In a mask aligner's lift, a hand lever's crank slides a screw lengthwise, and a 1:4 wedge on the screw raises the wafer. This part carries the push from crank to screw. Datum: the screw's axis, in the middle of its neck; y runs along the screw.

- Neck: 6 mm in diameter, 10.08 long between collars of 9.5 and 10. The screw turns in this part.
- The part slides 16 mm along y on a flat anodised plate 7 below the axis. At one end of the stroke, a block stands 6 from the datum.
- Crank pin: 4 mm, parallel to x, its tip at x = 11.9. It moves between heights 3 and 22.6.
- The lever's plate begins at x = 21.9, but the head of its pivot screw reaches in to x = 18.1 and its click plunger to 18.7. Both pass beside this part.
- Screw and lever are lowered in from above.
- Hardest push: 30 N on the 70 lever with the screw blocked. That is 30 x 70 / 20 = 105 N at the pin with the crank nearly upright, and more towards dead centre.
- PFPE grease; 40 a year.

Lost motion here becomes an error in height: 0.08 mm along the screw is 0.02 mm at the wafer. The two thrust faces are therefore milled 10 mm apart, each within 0.02 mm, for the neck of 10.08. Brass runs well in grease against the steel neck and pin, and needs no bushes.

Both grooves are open at the top, so screw and lever drop in. The neck's groove is 6.1 mm wide. Its jaws rise 5 mm above the axis and back the collars up to their full radius. The foot, 26.5 x 10 mm, slides on the plate and keeps the part upright.

Beside the neck a post rises to 26 mm, with a groove 4.05 mm wide and 6 mm deep for the crank pin, which can climb in it while it pushes. The groove's cheeks are 3 mm thick and the weakest place: with 105 N spread over about 9 mm of height, 105 x 3.2 / (9 x 3² / 6) = 25 MPa. A screw blocked near dead centre has to be tested.

The model, in CadQuery:

```python
"""Thrust fork."""

import cadquery as cq

LIFT_AXIS = 7
FORK_T = 10
FORK_X = (-9, 17.5)
FORK_GROOVE = 6
CRANK = 20
LEVER_Z = 10

(left, right), crank = FORK_X, LEVER_Z - LIFT_AXIS
top, post = crank + CRANK + 3, right - FORK_GROOVE - 3.5

# Corners (x, z, radius)
corners = [
    (left, -LIFT_AXIS, 0.5),
    (right, -LIFT_AXIS, 0.5),
    (right, top, 0.5),
    (post, top, 2),
    (post, 5, 2.5),
    (left, 5, 2),
]
fork = (
    cq.Workplane("XZ")
    .polyline([corner[:2] for corner in corners])
    .close()
    .extrude(FORK_T / 2, both=True)
)
for x, z, radius in corners:
    fork = fork.edges(cq.NearestToPointSelector((x, 0, z))).fillet(radius)

# Open slot across the fork, rounded about the origin
slot = (
    cq.Workplane("XZ")
    .center(0, top)
    .slot2D(2 * top + 6.1, 6.1, 90)
    .extrude(FORK_T, both=True)
)

# Groove down the outer face of the post
groove = (
    cq.Workplane("YZ", origin=(right, 0, 0))
    .center(0, top)
    .slot2D(2 * (top - (crank - 1)) + 4.05, 4.05, 90)
    .extrude(-FORK_GROOVE)
)

result = fork.cut(slot).cut(groove)
```
